An equipment box of about 14 kg rides under the grab's head and gets jolts of perhaps 5 g. Design the shelf that carries it.

Measure outward from the grab's centre line and sideways from the cage's middle. Four 40 mm square legs come down at 953 and 1,290 mm out, 255 mm to each side. The box, 380 mm outward by 360 across, is centred at 1,085; its four M6 screws come from below, at ±174 outward and ±164 across. A sensor tube up to 80 mm square is welded underneath at about 1,275. The cage ends at 1,320.

A moving plate passes close by on each side. Its nearest corner, rounded to 20 mm, comes to 862 out and 307 across, and its edge runs inward from there at 30 degrees to the cage's middle line. Keep 50 mm away. Rain runs down inside the leg at 1,290 on the right, looking outward. Forty a year.

At 5 g the box weighs about 690 N. A flat 4 mm sheet would drum under that, so I fold 50 mm flanges down along both sides and get a stiff channel 580 mm wide. With 8 mm bend radii its flat top reaches 278 mm each way, just past the legs' outer faces at 275, so they stand on flat plate.

It runs from 860 to 1,320 mm out, 460 mm in all, which takes the box with room at both ends. Left square, its inner corners would pass the moving plate at only 15 mm. I cut away 70 × 60 mm at each, which opens the gap to 66 mm and stops 3 mm short of the legs.

Four 7 mm holes take the box screws. A 10 mm hole under the wet leg lets the rain out, so water can't stand inside. S355, laser-cut and bent on the brake, welds to the legs and is painted with them.

The part in OpenSCAD (millimetres):

```openscad
// Cage shelf.

$fn = 96;

CORNER_R = 6;
STEM_DRAIN_D = 10;
CAGE_OUT = 1290;
CAGE_SIDE = 255;
HANGER = 60;
TRAY_T = 4;
TRAY_BEND_R = 8;
TRAY_W = 580;
TRAY_H = 50;
SHELF_IN = 860;
SHELF_NOTCH_L = 70;  // the shelf's inner corners are cut back from the moving plates
SHELF_NOTCH_W = 60;
BOX_L = 380;
BOX_W = 360;
BOX_R = 1085;
BOX_SCREW_HOLE = 7;
BOX_SCREWS = [for (a = [-1, 1], b = [-1, 1]) [a * (BOX_L / 2 - 16), b * (BOX_W / 2 - 16)]];
eps = 0.01;

CAGE_END = CAGE_OUT + HANGER / 2;

// A block hanging from the X axis, with its upper corners rounded.
module round_top(width, height, radius) {
    hull() {
        for (side = [-1, 1])
            translate([side * (width / 2 - radius), -radius])
                circle(radius);
        translate([-width / 2, -height])
            square([width, height - radius]);
    }
}

// The section of the formed plate.
module band() {
    difference() {
        round_top(TRAY_W, TRAY_H, TRAY_BEND_R + TRAY_T);
        translate([0, -TRAY_T])
            round_top(TRAY_W - 2 * TRAY_T, TRAY_H - TRAY_T + eps, TRAY_BEND_R);
    }
}

// A channel along Y from its outer end, with its flanges down.
module tray(length, holes, notched = false) {
    difference() {
        translate([0, length, 0])
            rotate([90, 0, 0])
                linear_extrude(length)
                    band();

        for (hole = holes)
            translate([hole[0][0], hole[0][1], -TRAY_T - eps])
                cylinder(d = hole[1], h = TRAY_T + 2 * eps);

        if (notched)
            for (side = [-1, 1])
                translate([side * TRAY_W / 2, length, -TRAY_H - eps])
                    linear_extrude(TRAY_H + 2 * eps)
                        offset(r = CORNER_R) offset(delta = -CORNER_R)
                            square([2 * SHELF_NOTCH_W, 2 * SHELF_NOTCH_L], center = true);
    }
}

drain = [[-CAGE_SIDE, CAGE_END - CAGE_OUT], STEM_DRAIN_D];  // under the wet leg: lets out the rain that runs down inside it
box_holes = [for (p = BOX_SCREWS) [[p[1], CAGE_END - BOX_R - p[0]], BOX_SCREW_HOLE]];

tray(CAGE_END - SHELF_IN, concat(box_holes, [drain]), notched = true);
```
